Rain that gets past the lids of our robot lies on a flat steel shelf and must not run into the opening in it. We want a barrier round that opening, each piece covering one side of the centreline. z = 0 is the shelf's top; x runs aft from the drive axle, y from the centreline, in mm.

The opening's corners are (−34, 100), (12, 192) and (510, 192), mirrored. Screws and rubber mounts along its edge reach y 215 and x 530 and must stay inside. Drain slots start at y 254, a weep hole at y 246, and two posts near x 146 at y 241; these stay outside. The lid seal's inner edge is at x −55 in front.

A gutter crosses above at z 23.5. There is no load beyond splashing water and a careless hand. 400 pieces a year.

A closed ring would be 2 m of strip and would shut round the brake's punch at the last bend. Half a ring stays open, so each piece is one strip with three bends, meeting its partner on the centreline.

The strip is 1.52 mm DC01, laser cut, folded and then welded to the shelf and to the other half. Its outer face runs through (−44, 102), (22, 235) and (535, 235). That takes in every screw and mount and leaves the posts and drains outside, 6 mm clear at the posts.

The height is 23 mm, as much as the gutter allows with 0.5 mm to spare. More height means more water held back when the robot stands on a slope.

Both long edges are straight and there are no holes, so the piece is the same either way up. Turned over, the left half becomes the right one, and the shop cuts a single pattern.

CAD program (FreeCAD, mm):

```python
"""Coaming, the half on the +y side. Here z = 0 is the middle of its height, 11.5 above the shelf's top."""

import math
import FreeCAD as App
import Part
from FreeCAD import Vector

SKIN = 1.52
SEAM = 0.05  # root gap of a welded edge
COAMING, COAMING_H = [(-44, 102), (22, 235), (535, 235)], 23  # keeps rain on the shelf out of the opening


def folded(points, thickness, height):
    """A sheet folded at a radius of one thickness. points: the plan of its outer face, clockwise, with the metal on the inside."""

    def inward(along):
        return Vector(along.y, -along.x, 0)

    def side(depth):
        """The edges of the plan at a depth below the outer face, and their two ends."""
        first = start = points[0] + inward((points[1] - points[0]).normalize()) * depth
        edges = []
        for before, corner, after in zip(points, points[1:], points[2:]):
            u, v = (corner - before).normalize(), (after - corner).normalize()
            radius = 2 * thickness
            back = radius * math.tan(u.getAngle(v) / 2)
            centre = corner - u * back + inward(u) * radius
            a = centre - inward(u) * (radius - depth)
            middle = centre - (inward(u) + inward(v)).normalize() * (radius - depth)
            b = centre - inward(v) * (radius - depth)
            edges += [Part.LineSegment(start, a).toShape(), Part.Arc(a, middle, b).toShape()]
            start = b
        last = points[-1] + inward((points[-1] - points[-2]).normalize()) * depth
        edges.append(Part.LineSegment(start, last).toShape())
        return edges, first, last

    outer, outer_first, outer_last = side(0)
    inner, inner_first, inner_last = side(thickness)
    ends = [
        Part.LineSegment(outer_first, inner_first).toShape(),
        Part.LineSegment(outer_last, inner_last).toShape(),
    ]
    profile = Part.Wire(Part.sortEdges(outer + inner + ends)[0])
    return Part.Face(profile).extrude(Vector(0, 0, height))


plan = [(COAMING[0][0], SEAM), *COAMING, (COAMING[-1][0], SEAM)]
coaming = folded([Vector(x, y, -COAMING_H / 2) for x, y in plan], SKIN, COAMING_H)

result = coaming
Part.show(result)
```
